Right half of a ball launcher's lower housing, meeting the left half at x0. It should glow softly and take hits from balls. 3,000 a year, outdoors. Points are (y,z) in mm from the floor and the middle axis, front -y.

- Outer surface: superellipse plan, power 3.5, half-width 134; front/rear reach 195/195 at z60, 192/163 at z230, 173/176 at z378. Bottom z31.
- Top seam: (-260,279) (-70,305) (80,366) (260,402).
- Side opening: (-82,119) (-51,88) (108,88) (108,370) (-30,350) (-82,303).
- Front covers, half-widths: 58 up to z62; 61 to 59 from z73 to z366. Rear: 95 up to z118; 84 from z334.
- Frame at x112, 3.5 screws: (-72,244) (-72,288) (-5,98) (72,98) (98,150) (98,290).
- Front covers bring barbed tabs, 8 wide, 7 long, at z46, z105, z270.
- Rear seam: screws at z160, z295.

Polycarbonate takes ball hits and, frosted, lets light through. It must be a UV-stabilised grade, since plain polycarbonate yellows and turns brittle outdoors. I mould it 2.5 mm thick, drawn sideways, with the plan leaning 1° from the middle line as draft.

Six lugs, 14 mm wide and 2.5 mm thick, reach into the side opening and lie on the frame at x112. Their screws are hidden once the side panel is on.

At the front there are no screws. Each cover tab enters a slotted rib, and a sprung blade behind it, 10 mm wide and 1.2 mm at its tip, snaps over the tab's barb. The covers thus tie both halves together. The blades' windows are cored from the front, through the covers' own openings, so one slide makes them all.

The strip between the two front covers, z62 to z73, reaches 58 mm to a free end at x0, where 5 N would bend a plain 2.5 mm wall in by about 8 mm. So a rib runs along its back, from x0 into the flank, which lets the core draw off it. It is 10 mm deep and 1 mm thick at x0. At x58 the front's curve leaves it 6.4 mm deep, and its draft makes it 2.2 mm thick. That is the strip's weakest section, with 240 mm⁴, so at polycarbonate's 2350 N/mm² the end gives at most 5 × 58³ / (3 × 2350 × 240) = 0.6 mm. The rib's thick end may show outside as a faint sink mark. The left half needs the same rib, mirrored, and I ask its designer for it.

The rear seam does get two 2.9 mm screws, since no cover bridges it there. Their holes lie in grooves that run out along the mould's pull. A 1.2 mm swelling runs up the front flank. It is solid, so the wall there is 3.7 mm.

The part in CadQuery (millimetres):

```python
"""Right shell."""

import math
import cadquery as cq

WALL, COVER_T = 2.5, 2.2  # mouldings; shoulders, side panels and doors
DRAFT = 1.0  # degrees
RIB_DRAFT = 0.6
SHUT_OFF = 4  # degrees, of edges along which a mould's halves meet
PILOT = {2.2: 1.7, 2.9: 2.3, 3.5: 2.8, 4.2: 3.3, 4.8: 3.8}  # holes for thread-forming screws
CLEAR = {2.2: 2.6, 2.9: 3.3, 3: 3.4, 3.5: 3.9, 4: 4.5, 4.2: 4.6}
SKIN = [(42, 134, 195, 196), (60, 134, 195, 195), (90, 134, 195, 188), (130, 134, 194, 176), (170, 134, 193, 166), (230, 134, 192, 163), (290, 134, 188, 167),
        (338, 134, 183, 173), (378, 133, 173, 176), (403, 130, 165, 176), (420, 127, 156, 174), (435, 122, 142, 169), (448, 116, 124, 160), (466, 107, 96, 138)]
SKIRT = (26, 126, 185, 186)  # the chamfer under the first row
FULL = 3.5  # how square the body's plan is
SKIRT_Z = 31
LOWER = [(-260, SKIRT_Z), (260, SKIRT_Z), (260, 402), (80, 366), (-70, 305), (-260, 279)]  # side view of the frosted shells' share of the body
PANEL = [(-82, 119, 8), (-51, 88, 8), (108, 88, 10), (108, 370, 12), (-30, 350, 14), (-82, 303, 10)]
RIB_Y, RIB_Z = (-5, 72), (80, 122, 196, 244, 318)  # ribs of the uprights
BLISTER, BLISTER_H = [(30, 86), (66, 86, 16), (87, 110, 20), (87, 208, 20), (66, 228, 16), (30, 228)], 1.2
BEZEL = [(0, 72.3), (61, 73, 26), (59, 366, 36), (0, 366.7)]  # right half
TOE = [(0, 20), (58, 20), (58, 62, 12), (0, 62.7)]
PLATE = [(0, 374.3), (56, 375, 8), (56, 470), (0, 470)]
POD = [(0, 333.3), (84, 334, 14), (84, 416, 6), (72, 428, 6), (0, 428.7)]
HATCH = [(0, 20), (95, 20), (95, 118, 10), (0, 118.9)]  # battery door
TABS = {"bezel": [(60.7, 105), (59.6, 270), (59.2, 324)], "toe": [(58, 46)], "plate": [(56, 396)]}  # edge and height of the covers' tabs; this shell holds those in SHELL_TABS
TAB_W, TAB_OUT, TAB_T, TAB_LAP = 8, 7, 2.4, 2.5
TAB_HEEL, TAB_BARB = 3, (4, 2, 1.4)  # the barb on a tab's back: from the cover's edge to its catch; width, length, height
CLASP, CLASP_PLAY = (10, 1.2), 0.2  # the sprung back of a fork, whose window takes that barb: width, thickness at its tip
CLASP_TIP, CLASP_ROOT, CLASP_SLIT = 6, 7.5, 1.2  # its tip and its root, on either side of the cover's edge; the slit that frees it
SHELL_TABS = TABS["toe"] + TABS["bezel"][:2]
SEAM_SCREW_Z, SEAM_SUNK = (160, 295), 3.5  # screws across the shells' rear seam: heights, depth under the skin
SEAM_WELL, SEAM_FLOOR = (6.2, 1.8, 2.5), {1: 7.5, -1: 2.5}  # their wells: width, wall, corner; floors for thread and head
STRIP_RIB = (67.5, 10, 1)  # behind the strip between the front covers: height, depth and thickness at x0
LUG_W = 14
SHELL_LUGS = [(-72, 288, -1, 0), (-72, RIB_Z[3], -1, 0), (RIB_Y[0], 98, 0, -1), (RIB_Y[1], 98, 0, -1), (98, 150, 1, 0), (98, 290, 1, 0)]  # screw and the way to the shell
UPRIGHT_X = 112


def tan(degrees):
    return math.tan(math.radians(degrees))


def both(half):
    """A whole outline from its right half, which runs upward from the middle line and back to it."""
    left = [(-c[0], *c[1:]) for c in half[::-1] if c[0]]
    ends = [c for c, near in ((half[0], half[1]), (half[-1], half[-2])) if not c[0] and c[1] == near[1]]
    return [c for c in half if c not in ends] + left


def rect(x, y, w, h, r=0):
    return [(x + a * w / 2, y + b * h / 2, r) for a, b in ((-1, -1), (1, -1), (1, 1), (-1, 1))]


def span(x0, x1, y0, y1, r=0):
    return rect((x0 + x1) / 2, (y0 + y1) / 2, abs(x1 - x0), abs(y1 - y0), r)


def strip(a, b, width):
    a, b = cq.Vector(*a), cq.Vector(*b)
    across = (b - a).normalized().cross(cq.Vector(0, 0, width / 2))
    return [(p.x, p.y) for p in (a + across, b + across, b - across, a - across)]


def edges_of(corners, inset=0.0, z=0.0):
    """Lines and arcs through corners (x, y, radius), anticlockwise, moved inward by inset."""
    if sum(a[0] * b[1] - a[1] * b[0] for a, b in zip(corners, corners[1:] + corners[:1])) < 0:
        corners = corners[::-1]
    points, turns, left = [cq.Vector(c[0], c[1], z) for c in corners], [], lambda v: cq.Vector(-v.y, v.x, 0)
    for k, c in enumerate(corners):
        come, go = (points[k] - points[k - 1]).normalized(), (points[(k + 1) % len(points)] - points[k]).normalized()
        apex, bend = points[k] + (left(come) + left(go)) * (inset / (1 + come.dot(go))), math.atan2(come.cross(go).z, come.dot(go))
        r = max(c[2] - math.copysign(1, bend) * inset, 0.3) if len(c) > 2 and c[2] else 0
        reach = r * math.tan(abs(bend) / 2)
        turns.append((apex - come * reach, apex + (go - come).normalized() * (r / math.cos(bend / 2) - r) if r else None, apex + go * reach))
    edges = []
    for (start, middle, end), following in zip(turns, turns[1:] + turns[:1]):
        if middle is not None:
            edges.append(cq.Edge.makeThreePointArc(start, middle, end))
        edges.append(cq.Edge.makeLine(end, following[0]))
    return edges


def outline(corners, inset=0.0, z=0.0):
    return cq.Wire.assembleEdges(edges_of(corners, inset, z))


def placed(solid, on):
    return solid.moved(cq.Location(cq.Plane.named(on)))


def stack(corners, levels, on="XY"):
    """A solid through one outline at several (height, inset)."""
    return placed(cq.Solid.makeLoft([outline(corners, inset, z) for z, inset in levels], True), on)


def prism(corners, z0, z1, draft=0.0, inset=0.0, on="XY"):
    """The outline from z0 to z1; it narrows on the way by its draft."""
    if draft:
        return stack(corners, [(z0, inset), (z1, inset + abs(z1 - z0) * tan(draft))], on)
    return placed(cq.Solid.extrudeLinear(outline(corners, inset, z0), [], cq.Vector(0, 0, z1 - z0)), on)


def skin_row(z):
    """Half width, front and rear at height z, on curves through SKIN that never overshoot."""
    if z < SKIN[0][0]:
        share = (z - SKIRT[0]) / (SKIN[0][0] - SKIRT[0])
        return [a + (b - a) * share for a, b in zip(SKIRT[1:], SKIN[0][1:])]
    rates = [[(v - u) / (b[0] - a[0]) for u, v in zip(a[1:], b[1:])] for a, b in zip(SKIN, SKIN[1:])]
    slopes = [rates[0], *([2 * p * q / (p + q) if p * q > 0 else 0 for p, q in zip(a, b)] for a, b in zip(rates, rates[1:])), rates[-1]]
    k = min(sum(row[0] <= z for row in SKIN), len(SKIN) - 1) - 1
    h = SKIN[k + 1][0] - SKIN[k][0]
    t = (z - SKIN[k][0]) / h
    return [(1 + 2 * t) * (1 - t) ** 2 * a + t * (1 - t) ** 2 * h * p + t * t * (3 - 2 * t) * b + t * t * (t - 1) * h * q for a, b, p, q in zip(SKIN[k][1:], SKIN[k + 1][1:], slopes[k], slopes[k + 1])]


def inset_row(z, inset):
    above = max(z, SKIN[0][0])
    return [v - inset * math.hypot(1, (b - a) / 2) for v, a, b in zip(skin_row(z), skin_row(above), skin_row(above + 2))]


def skin_y(x, z, way, inset=0.0):
    """How far the front (way -1) or the rear (1) lies from the pan axis."""
    row = inset_row(z, inset)
    return (row[1 if way < 0 else 2] - abs(x) * tan(DRAFT)) * (1 - abs(x / row[0]) ** FULL) ** (1 / FULL)


def flank(half, front, rear, z):
    """The right half of a plan outline, front to rear, leaning in from the middle line by the draft."""
    fine = []
    for k in range(601):
        across, along = math.sin(k * math.pi / 600), -math.cos(k * math.pi / 600)
        x = half * abs(across) ** (2 / FULL) * (0 < k < 600)
        fine.append(cq.Vector(x, math.copysign(((front if along < 0 else rear) - x * tan(DRAFT)) * abs(along) ** (2 / FULL), along), z))
    run = [0]
    for a, b in zip(fine, fine[1:]):
        run.append(run[-1] + (b - a).Length)
    points = [fine[0]]
    for k in range(1, 18):
        s = run[-1] * k / 18
        i = sum(r <= s for r in run) - 1
        points.append(fine[i] + (fine[i + 1] - fine[i]) * ((s - run[i]) / (run[i + 1] - run[i])))
    points.append(fine[-1])
    tangents = [cq.Vector(way, tan(DRAFT), 0).normalized() * (run[-1] / 18) for way in (1, -1)]
    return cq.Edge.makeSpline(points, tangents=tangents, parameters=list(range(19)), scale=False)


def plan(half, front, rear, z, beyond):
    """The right half of a plan outline, closed at x = -beyond."""
    right = flank(half, front, rear, z)
    back = [right.endPoint(), *([cq.Vector(-beyond, rear, z), cq.Vector(-beyond, -front, z)] if beyond else []), right.startPoint()]
    return cq.Wire.assembleEdges([right, *(cq.Edge.makeLine(a, b) for a, b in zip(back, back[1:]))])


def closed(faces):
    return cq.Solid.makeSolid(cq.Shell.makeShell(faces)).fix()


def skin(inset, beyond):
    """The body's right half as a solid, inset from its outer face."""
    low, high = SKIN[0][0], SKIN[-1][0] - 2
    sections = [plan(*inset_row(z, inset), z, beyond) for z in (low + (high - low) * k / 30 for k in range(31))]
    trunk = cq.Solid.makeLoft(sections)
    skirt = cq.Solid.makeLoft([plan(*inset_row(SKIRT[0] - inset, inset), SKIRT[0] - inset, beyond), sections[0]], True)
    return closed([face for face in (*trunk.Faces(), *skirt.Faces()) if abs(face.Center().z - low) > 0.01])


def front_prism(half, way=-1):
    """What lies behind an outline of the front view (way -1) or the rear view (1)."""
    return prism(both(half), -way * 100, -way * 220, on="XZ")


def lower_share():
    return stack(LOWER, [(-10, 0), (190, 200 * tan(RIB_DRAFT))], "YZ")


def panel_opening(start):
    return stack(PANEL, [(start, (134 - start) * tan(DRAFT)), (200, -66 * tan(DRAFT))], "YZ")


def front_openings():
    return [front_prism(BEZEL), front_prism(TOE), front_prism(PLATE), front_prism(POD, way=1), front_prism(HATCH, way=1)]


def tab_depth(edge, z):
    """How far in front of the pan axis a cover's tab begins."""
    return min(skin_y(edge + TAB_OUT + 1, z + d, -1, WALL) for d in (-TAB_W / 2, TAB_W / 2)) - 2


def forks(places):
    """Ribs inside a shell whose slots take those tabs."""
    found = []
    for edge, z in places:
        back = TAB_T - tab_depth(edge, z)
        web = prism(span(-220, back + 1, z - 0.8, z + 0.8), edge + 1, 110, -RIB_DRAFT, on="YZ")
        slots = ((TAB_T + 0.15, TAB_OUT - TAB_LAP + 0.3), (CLASP_SLIT, CLASP_ROOT))
        found.append(web.cut(*(prism(span(back - wide, back + 2, z - 5, z + 5), edge + deep, edge, -RIB_DRAFT, on="YZ") for wide, deep in slots)))
    return found


def strip_rib():
    """Stiffens the strip between the front covers. It runs on into the flank, so that the core can draw off it."""
    z, deep, thick = STRIP_RIB
    return prism(span(-220, deep - skin_y(0, z, -1, WALL), z - thick / 2, z + thick / 2), -3, 110, -RIB_DRAFT, on="YZ")


def clasp_window(edge, z):
    """It is cored from the front, through the cover's opening."""
    wide, long, _ = TAB_BARB
    return prism(rect(edge - TAB_HEEL - CLASP_PLAY + long / 2, z, long, wide + 4 * CLASP_PLAY), tab_depth(edge, z) - TAB_T - 2, 220, -RIB_DRAFT, on="XZ")


def clasps(places):
    """The sprung backs of the forks. They keep the tabs from rocking, and snap over their barbs; a finger through the ball slot in the front cover lifts them off."""
    (wide, thick), found = CLASP, []
    body = skin(COVER_T / 2, 2)
    for edge, z in places:
        tip, face = edge - CLASP_TIP, TAB_T + CLASP_PLAY - tab_depth(edge, z)
        blade = prism(span(face, face + thick, z - wide / 2, z + wide / 2), tip, 110, -RIB_DRAFT, on="YZ").intersect(body)
        lead_in = prism([(tip - 1, face - 0.5), (tip + 2, face - 0.5), (tip - 1, face + 1)], z - wide, z + wide)
        found.append(blade.cut(lead_in, clasp_window(edge, z)))
    return found


def lugs(places):
    """Feet that reach into the side opening and are screwed to an upright."""
    found = []
    for y, z, dy, dz in places:
        reach = 12.5 if dz <= 0 else 19.5 if y < 0 else 18.5
        plan_at = lambda lean, back: strip((y - (6 + lean) * dy, z - (6 + lean) * dz), (y + (reach + back) * dy, z + (reach + back) * dz), LUG_W + 2 * lean)
        ends = [outline(plan_at(out * tan(SHUT_OFF), out * tan(RIB_DRAFT)), 0, UPRIGHT_X + out) for out in (0, 28)]
        found.append(placed(cq.Solid.makeLoft(ends, True), "YZ"))
    return found


def draped(corners, inset, depth=None, y=None):
    """An outline of the front view, laid on the skin and sunk by depth, or flat at y."""
    laid = lambda p: cq.Vector(p.x, y or depth - skin_y(p.x, p.y, -1), p.y)
    return [cq.Edge.makeSpline([laid(edge.positionAt(k / 8)) for k in range(9)], parameters=list(range(9))) for edge in edges_of(corners, inset)]


def between(rings):
    return [cq.Face.makeRuledSurface(a, b) for one, other in zip(rings, rings[1:]) for a, b in zip(one, other)]


def blister():
    """The swelling on the front flank, which runs out softly into the skin."""
    rings = [draped(BLISTER, -5, y=-140), draped(BLISTER, -5, 1), draped(BLISTER, 11, -2), draped(BLISTER, 11, y=-220)]
    ends = [cq.Face.makeFromWires(cq.Wire.assembleEdges(ring)) for ring in (rings[0], rings[-1])]
    return skin(-BLISTER_H, 0).intersect(closed([*between(rings), *ends]))


SEAM_SCREWS = [(skin_y(0, z, 1, SEAM_SUNK), z) for z in SEAM_SCREW_Z]


def seam_wells(side, floor, wall=0.0):
    """Grooves that run out of the skin, for the screws that close the rear seam."""
    wide, _, corner = SEAM_WELL
    return [prism(span(y - wide / 2, y + 2 * wide, z - wide / 2, z + wide / 2, corner), side * floor, side * 110, -RIB_DRAFT, -wall, "YZ") for y, z in SEAM_SCREWS]


def lower_shell():
    core = skin(WALL, 2).cut(*forks(SHELL_TABS), strip_rib(), *lugs(SHELL_LUGS), *seam_wells(1, -3, SEAM_WELL[1]))
    lug_holes = (
        cq.Workplane("YZ", origin=(UPRIGHT_X - 1, 0, 0))
        .pushPoints([lug[:2] for lug in SHELL_LUGS])
        .circle(CLEAR[3.5] / 2)
        .extrude(5)
    )
    shell = (
        cq.Workplane(obj=skin(0, 0))
        .union(blister())
        .cut(core)
        .intersect(lower_share())
        .cut(cq.Compound.makeCompound(front_openings()))
        .cut(panel_opening(UPRIGHT_X + WALL))
        .cut(lug_holes)
    )
    for clasp in clasps(SHELL_TABS):
        shell = shell.union(clasp)
    return shell


side = 1
hole = PILOT[2.9]

screw_holes = cq.Workplane("YZ").pushPoints(SEAM_SCREWS).circle(hole / 2).extrude(10, both=True)

result = (
    lower_shell()
    .cut(cq.Compound.makeCompound(seam_wells(side, SEAM_FLOOR[side])))
    .cut(screw_holes)
)
```
